A prosthetic knee needs a light cover that keeps trousers out of the gap in front of its hinge. It hangs on a 3 mm cross pin, the datum, inside a slot 10 mm wide that leaves 5 mm above the pin and 3.8 mm behind it. The shin body below has a round front of 19 mm radius, its axis 11 mm behind the pin, and carries a rounded boss 12.8 mm wide. As the knee bends, the shin body goes back under the thigh and the cover follows it, swinging back on its pin by about 70° while its foot slides up the shin body and onto the boss. A rubber ring of 2.6 mm section, looped round the shin body, draws it back and must be held about 49 mm below the pin. The only loads are the ring's pull and knocks. 1,500 a year; the tool must be a simple one.

Knocks and sliding both suit nylon, so the cover is PA6, moulded with an even 2 mm wall. It is about 60 mm tall and 35 mm wide, rounded like a real knee.

The tool shapes the details. Everything draws straight out to the front or the rear, so no slides are needed. The long faces have 1° of draft; the edge round the sides and foot has none, but is only about 2 mm deep and still lets go. The one hole that lies across the draw, 3.2 mm for the pin, is drilled afterwards in a jig.

At the top a tab of two 2 mm cheeks under a roof enters the slot. It is 9.2 mm wide at the slot's mouth, 0.4 mm clear on each side, and hollow so that it does not sink. Near the foot a groove, 2.7 mm wide and open to the front, holds the ring; its 1.8 mm backing wall closes it behind. Two thin skids, 4 mm either side of the middle, run on the shin body's front and its boss, so that the cover slides on narrow edges.

CAD program (CadQuery, mm):

```python
"""Kneecap."""

from math import acos, atan2, cos, degrees, hypot, radians, sin, sqrt, tan
import cadquery as cq

cap_pin_y = -11
barrel_r = 19
front_y = -17
cap_rows = [(-59, 10.2), (-54, 13.9), (-46, 18.4), (-37, 20.6), (-29, 21), (-20, 20.4), (-12, 18.5), (-5, 15.7), (0, 12.9), (6, 9)]
cap_axis_y, cap_wall, cap_w, cap_edge_r = 20, 2, 35, 0.8
cap_round, cap_shoulder_z, cap_foot_z = 21.5, -14.8, -34.7
tab_w, tab_crown, tab_slope, tab_eye_r, tab_wall, cap_draft = 9.2, 4.5, 6, 3.4, 2, 1
cap_hole_d = 3.2
groove_y, groove_z, groove_r, groove_w, groove_slope = -14.7, -49, 22, 2.7, 10
backing_w, backing_wall, skid_x, skid_t, skid_z = 24, 1.8, 4, 1.4, -54.7
FAR = 40  # well ahead of the cover's face; its foot lies further from the pin than this


def toward(start, angle, length):
    """The point at a length from start, at an angle from the second axis toward the first."""
    return start[0] + length * sin(radians(angle)), start[1] + length * cos(radians(angle))


def tangent(a, b):
    """The straight from circle a to circle b, each (x, y, radius); a negative radius turns clockwise."""
    span = hypot(b[0] - a[0], b[1] - a[1])
    slant = (a[2] - b[2]) / span
    side = atan2(b[1] - a[1], b[0] - a[0]) - acos(slant if abs(slant) < 1 - 1e-9 else round(slant))
    return [(x + r * cos(side), y + r * sin(side)) for x, y, r in (a, b)]


def outline(circles, plane="XY"):
    """A closed wire of arcs and their tangents, counter-clockwise; a circle of radius 0 is a corner."""
    straights = [tangent(a, b) for a, b in zip(circles, circles[1:] + circles[:1])]
    sketch = cq.Workplane(plane).moveTo(*straights[-1][1])
    for (x, y, r), (_, start), (end, onward) in zip(circles, straights[-1:] + straights, straights):
        if r:
            first, last = (degrees(atan2(u - x, v - y)) for u, v in (start, end))
            swing = (last - first) % (360 if r < 0 else -360)
            sketch = sketch.threePointArc(toward((x, y), first + swing / 2, abs(r)), end)
        if hypot(end[0] - onward[0], end[1] - onward[1]) > 1e-4:
            sketch = sketch.lineTo(*onward)
    return sketch.close()


def slanted(origin, angle):
    """A plane whose normal leans from upright toward the rear; its y runs rearward."""
    return cq.Plane(origin, (1, 0, 0), (0, sin(radians(angle)), cos(radians(angle))))


def below(plane, depth=0):
    """All that lies deeper than this under a plane."""
    return cq.Workplane(plane).workplane(offset=-depth).rect(4 * FAR, 4 * FAR).extrude(-4 * FAR)


tab_plane = slanted((0, 0, tab_crown), -tab_slope)
groove_plane = slanted((0, *toward((groove_y, groove_z), 90 - groove_slope, groove_r)), -groove_slope)


def cap_body(inset):
    """All that lies behind the kneecap's face, or behind a surface so far under it."""
    face = cq.Edge.makeSpline([cq.Vector(cap_axis_y + ahead, z, 0) for z, ahead in cap_rows])
    points = []
    for k in range(13):
        at, along = face.positionAt(k / 12), face.tangentAt(k / 12)
        points.append((at.x - along.y * inset, at.y + along.x * inset))
    return (
        cq.Workplane("XZ", origin=(0, cap_axis_y, 0))
        .spline(points)
        .lineTo(0, points[-1][1])
        .lineTo(0, points[0][1])
        .close()
        .revolve(360, (0, 0, 0), (0, 1, 0))
    )


def on_groove(angle):
    return groove_plane.toWorldCoords(toward((0, 0), 180 - angle, groove_r))


def cap_channel(width):
    """The ring's groove, open to the front and rising toward both sides; with a greater width, the wall round it."""
    floor = cq.Edge.makeThreePointArc(
        *(on_groove(angle) + cq.Vector(*toward((0, 0), -angle, width / 2), 0) for angle in (-70, 0, 70))
    )
    mouth = width / 2 + FAR / 2 * tan(radians(cap_draft))
    section = outline(
        [(-width / 2, 0, width / 2), (-FAR / 2, mouth, 0), (-FAR / 2, -mouth, 0)],
        cq.Plane(floor.startPoint(), (0, 1, 0), (1, 0, 0)),
    )
    return cq.Workplane(obj=cq.Solid.sweep(section.val(), [], floor, mode=cq.Vector(1, 0, 0)))


def cap_slab(x, width, y, draft=cap_draft):
    """An upright slab that has its width at y and narrows toward the rear."""
    ends = -FAR / 2 - cap_wall, tab_crown
    front, back = (width / 2 + (y - end) * tan(radians(draft)) for end in ends)
    return (
        cq.Workplane("XY")
        .polyline([(x - front, ends[0]), (x + front, ends[0]), (x + back, ends[1]), (x - back, ends[1])])
        .close()
        .extrude(2 * FAR, both=True)
    )


def make_kneecap():
    mid_wall = cap_body(cap_wall / 2)
    skid_y = -sqrt(barrel_r**2 - (skid_x - skid_t / 2) ** 2) - cap_pin_y

    # Two cheeks under a roof
    tab_side = [(0, 0, tab_eye_r), (0, tab_crown - tab_eye_r, tab_eye_r + 0.1), (-FAR / 2, tab_crown, 0), (-FAR / 2, -tab_eye_r - 0.5, 0)]
    tab = (
        outline(tab_side, "YZ")
        .extrude(tab_w, both=True)
        .intersect(cap_slab(0, tab_w, front_y - cap_pin_y))
        .cut(cap_slab(0, tab_w - 2 * tab_wall, front_y - cap_pin_y, -cap_draft).intersect(below(tab_plane, tab_wall)))
    )

    # The wall behind the groove, and two skids that slide on the shin body
    skid_side = [(-FAR / 2, skid_z - 1.5, 0), (skid_y - 1, skid_z + 0.3, 1), (skid_y - 4, skid_z + 3, 4), (-FAR / 2, groove_z + 7, 0)]
    backing = (
        outline(skid_side, "YZ")
        .extrude(backing_w, both=True)
        .intersect(cap_slab(skid_x, skid_t, skid_y))
        .mirror("YZ", union=True)
        .union(cap_channel(groove_w + 2 * backing_wall).intersect(cap_slab(0, backing_w, skid_y)))
    )

    foot, shoulder = (cap_w / 2, cap_foot_z - sqrt(cap_round**2 - cap_w**2 / 4)), (cap_w / 2, cap_shoulder_z)
    shoulder_center = (cap_w / 2 - cap_round, cap_shoulder_z)
    crown = toward(shoulder_center, 20, cap_round)
    bend = toward(shoulder_center, 55, cap_round)
    part = (
        cq.Workplane("XZ")
        .moveTo(-foot[0], foot[1])
        .threePointArc((0, cap_foot_z - cap_round), foot)
        .lineTo(*shoulder)
        .threePointArc(bend, crown)
        .lineTo(-crown[0], crown[1])
        .threePointArc((-bend[0], bend[1]), (-shoulder[0], shoulder[1]))
        .close()
        .extrude(FAR)
        .intersect(cap_body(0))
    )
    part = part.faces("<Y").edges().fillet(cap_edge_r)
    return (
        part.cut(cap_body(cap_wall))
        .union(tab.intersect(mid_wall))
        .union(backing.intersect(mid_wall))
        .intersect(below(tab_plane))
        .cut(cap_channel(groove_w))
        .cut(cq.Workplane("YZ").circle(cap_hole_d / 2).extrude(tab_w, both=True))
    )


result = make_kneecap()
```
